- The closed end of a bellows-sealed vacuum wall. It nods round a cone without spinning and passes drive from a roller outside to a crank inside.
- Datum: the pivot, 0, measured along the cup's own axis, which is tilted 15° to the main axis.
- Inside: two bearings 10 × 26 × 8 at 2 to 10 and 21 to 29; the crank pin ends at 30.9. Air pushes the cup on to them with 118 N.
- Bellows, 45 × 32, 0.13 foil, welded at its outer edge at 15. Where it bends it comes up to 0.75 mm nearer the cup.
- Outside: a roller 8 × 24 × 7 at 34 to 41, carrying 412 N that circles it once a turn.
- Surrounding bore: 53, on the main axis.
- Vacuum inside, air outside, 300 °C bake.
- 300 a year.

A closed cup turned from solid 316L needs only one weld, the one to the bellows.

The skirt has to fit between the bearings and the bending bellows. At 28.4 mm outside it has a wall of 1.2 mm and keeps about 1 mm from the folds. The bore of 25.985 mm grips the outer rings, since the load moves round them, and a 23.5 mm throat makes the shoulder that takes the air's push.

The weld rim is 0.3 mm thick to suit the foil, with a 0.5 mm relief inside it for the folds. It sweeps 25.7 mm radius, 0.8 mm inside the surrounding bore.

The floor is 2 mm thick and stays 0.6 mm off the crank pin. The 8.01 mm stub holds the roller by a press fit. Its bending stress at the root is 412 × 3.5 / 50.5 mm³, about 29 MPa, low enough for a load that reverses every turn.

The model, in CadQuery:

```python
"""Cup. The closed end of the vacuum wall: crank bearings inside, stub bearing outside."""

import cadquery as cq

EDGE = 0.3
B6000 = (10, 26, 8)
LR608 = (8, 24, 7)
MAIN_W = B6000[2]
STUB_W = LR608[2]
SEAT_TIGHT = 0.015
STUB_TIGHT = 0.01
SEAT_D = B6000[1] - SEAT_TIGHT
STUB_D = LR608[0] + STUB_TIGHT
THROAT_D = 23.5
BELLOWS_OD = 45
HALF_SPAN = 15
RIM_T, RIM_ROOT_D, RIM_LAND_D, RIM_RELIEF, RELIEF_R = 0.3, 43, 41.5, 0.5, 0.2
PIN_S = 2
CRANK_SPACER_L = 11
CRANK_RING_S = PIN_S + 2 * MAIN_W + CRANK_SPACER_L
PIN_END_S = CRANK_RING_S + 1.9
SKIRT_D, CUP_D, CUP_FLANGE_T, STUB_SHOULDER_D = 28.4, 31, 2.5, 11
CUP_FLOOR_S = PIN_END_S + 0.6  # clear of the pin when the air presses the cup home on narrow bearings
CUP_END_S = CUP_FLOOR_S + 2
STUB_S = CUP_END_S + 0.5
STUB_END_S = STUB_S + STUB_W


def turned(*corners):
    """Revolves a half section, given as (diameter, z) corners, about z."""
    section = cq.Workplane("XZ").polyline([(d / 2, z) for d, z in corners]).close()
    return section.revolve(360, (0, 0), (0, 1))


def rims(part, *places):
    """The circular edges at (diameter, z)."""
    return part.edges("%CIRCLE").filter(
        lambda edge: any(abs(2 * edge.radius() - d) < 0.01 and abs(edge.Center().z - z) < 0.01 for d, z in places)
    )


def weld_rim(z, way):
    """Corners of a bellows rim whose face lies at z: from the relief that frees the folds, round the thin edge, to its root."""
    steps = [(RIM_LAND_D, RIM_RELIEF), (RIM_LAND_D, 0), (BELLOWS_OD, 0), (BELLOWS_OD, RIM_T), (RIM_ROOT_D, RIM_T)]
    return [(d, z + way * depth) for d, depth in steps]


flange_s = HALF_SPAN + CUP_FLANGE_T
cup = turned((SEAT_D, PIN_S), (SKIRT_D, PIN_S), (SKIRT_D, HALF_SPAN + RIM_RELIEF), *weld_rim(HALF_SPAN, 1),
             (RIM_ROOT_D, flange_s), (CUP_D, flange_s), (CUP_D, CUP_END_S), (STUB_SHOULDER_D, CUP_END_S),
             (STUB_SHOULDER_D, STUB_S), (STUB_D, STUB_S), (STUB_D, STUB_END_S), (0, STUB_END_S), (0, CUP_FLOOR_S),
             (THROAT_D, CUP_FLOOR_S), (THROAT_D, CRANK_RING_S), (SEAT_D, CRANK_RING_S))
cup = rims(cup, *[(d, HALF_SPAN + RIM_RELIEF) for d in (SKIRT_D, RIM_LAND_D)]).fillet(RELIEF_R)
cup = rims(cup, (SEAT_D, PIN_S), (STUB_D, STUB_END_S), (CUP_D, CUP_END_S)).chamfer(EDGE)

result = cup
```
